- The rear one of two concentric tone controls on a receiver; it sets the rear speakers. Two per set make 40,000 a year.
- Datum: the front panel's face, distances towards the user.
- It sits on a brass sleeve, 7.94 mm across, that ends at 7 mm. A slot 1.6 mm wide crosses the sleeve from 2.5 mm to its end and opens at the bottom.
- A separate knob, 20 mm across, turns in front of it from 8.5 mm onwards.
- Setting marks on the panel begin 15.4 mm from the axis and must stay visible.
- Fingers turn it through 300° between stops, and it may not slip on the sleeve.

Fingers have to find this ring behind a 20 mm knob, so I make it 23 mm across: a rim of 1.5 mm shows all round, and the marks stay clear. It is 7 mm long, which leaves 1 mm to the panel and 0.5 mm to the front knob.

It is turned from 6061 aluminium bar, polished and anodised. The 8 mm bore is reamed, because only 0.06 mm of play on the sleeve keeps the ring from wobbling. A cross hole for an M3 set screw enters from below at half length, 4.5 mm ahead of the panel, where it meets the sleeve's slot. A cone-pointed screw wedges the slot open against the bore, so the grip doesn't rely on friction at a point. Both rims have 0.5 mm chamfers.

A plain ring shows nothing of its setting against the marks on the panel. So I cut a notch in the front rim, opposite the screw: 1 mm wide, 0.8 mm deep and running 2 mm in from the edge. The outer 1.5 mm of it shows past the front knob.

CAD program (FreeCAD, mm):

```python
"""Tone ring. z = 0 is its rear face, 1 mm ahead of the panel's face; +z points to the user and -y down."""

import FreeCAD as App
import Part
from FreeCAD import Vector

TONE_RING = (23, 7)
KNOB_EDGE = 0.5
RING_BORE = 8
SET_SCREW = (3, 6)
INDEX_W, INDEX_IN, INDEX_DEEP = 1, 2, 0.8  # notch in the front rim that the ring is read by


def tapped_from_below(d, z, reach):
    """The hole of a set screw, from the axis toward -y."""
    return Part.makeCylinder(d / 2, reach, Vector(0, 0, z), Vector(0, -1, 0))


d, length = TONE_RING
ring = Part.makeCylinder(d / 2, length)
rims = [e for e in ring.Edges if isinstance(e.Curve, Part.Circle)]
ring = ring.makeChamfer(KNOB_EDGE, rims)
ring = ring.cut(Part.makeCylinder(RING_BORE / 2, length))
ring = ring.cut(tapped_from_below(SET_SCREW[0], length / 2, d))
notch = Part.makeBox(
    INDEX_W,
    2 * INDEX_IN,
    2 * INDEX_DEEP,
    Vector(-INDEX_W / 2, d / 2 - INDEX_IN, length - INDEX_DEEP),
)
ring = ring.cut(notch)

result = ring
Part.show(result)
```
